Four of these bars cross a laminating machine between side plates 720 mm apart, two under the main gear motor and two under the air pump, and one design is to serve all four places. Measured from the bar's middle, the motor's feet take M12 screws at 160 and 325 mm toward the drive side, which reach 15 mm down into the bar; the pump's rubber mounts have M8 studs, 16 mm long, at 110 mm either way; and an M12 screw through each side plate enters 20 mm along the bar's axis. At the motor's peak torque the chain lifts the worse-loaded bar with 6.6 kN at 325 mm and presses it down with 2.4 kN at 160 mm; the yearly need is 480.

One bar must suit motor and pump, so each gets both sets of holes: M12 at 160 and 325 mm, M8 at 110 mm either side of the middle. That costs two spare holes a bar and saves a second part.

Flat S235 bar, 40 × 20 mm, is sawn, milled to 720 mm, tapped and painted. Its 20 mm height holds the 15 and 16 mm of thread that screws and studs need.

Bending is worst at the 160 mm hole. The reaction at the far end from the motor is (2.4 × 200 − 6.6 × 35) / 720 = 0.35 kN, and 0.35 kN × 520 mm is about 180 N m. The hole leaves 28 mm of width: 180,000 / (28 × 20² / 6) = 96 MPa, well within S235.

The M12 holes in the ends are 26 mm deep. They clear the screws' tips and stop 3 mm short of the cross hole at 325 mm.

The part in CadQuery (millimetres):

```python
"""Bed bar."""

import cadquery as cq

IN = 360
BED = (40, 20)
MOTOR_Y = 355
MOTOR_FEET_Y = (MOTOR_Y - 30, MOTOR_Y - 195)
PUMP_FEET_Y = (-110, 110)

# A bar from side plate to side plate, tapped at both ends.
bar = (
    cq.Workplane("XY")
    .box(BED[0], 2 * IN, BED[1])
    .cut(cq.Workplane("XZ", origin=(0, IN, 0)).circle(12 / 2).extrude(26))
    .cut(cq.Workplane("XZ", origin=(0, -IN, 0)).circle(12 / 2).extrude(-26))
)

bar = (
    bar.cut(
        cq.Workplane("XY")
        .pushPoints([(0, y) for y in MOTOR_FEET_Y])
        .circle(12 / 2)
        .extrude(BED[1] / 2, both=True)
    )
    .cut(
        cq.Workplane("XY")
        .pushPoints([(0, y) for y in PUMP_FEET_Y])
        .circle(8 / 2)
        .extrude(BED[1] / 2, both=True)
    )
)

result = bar
```
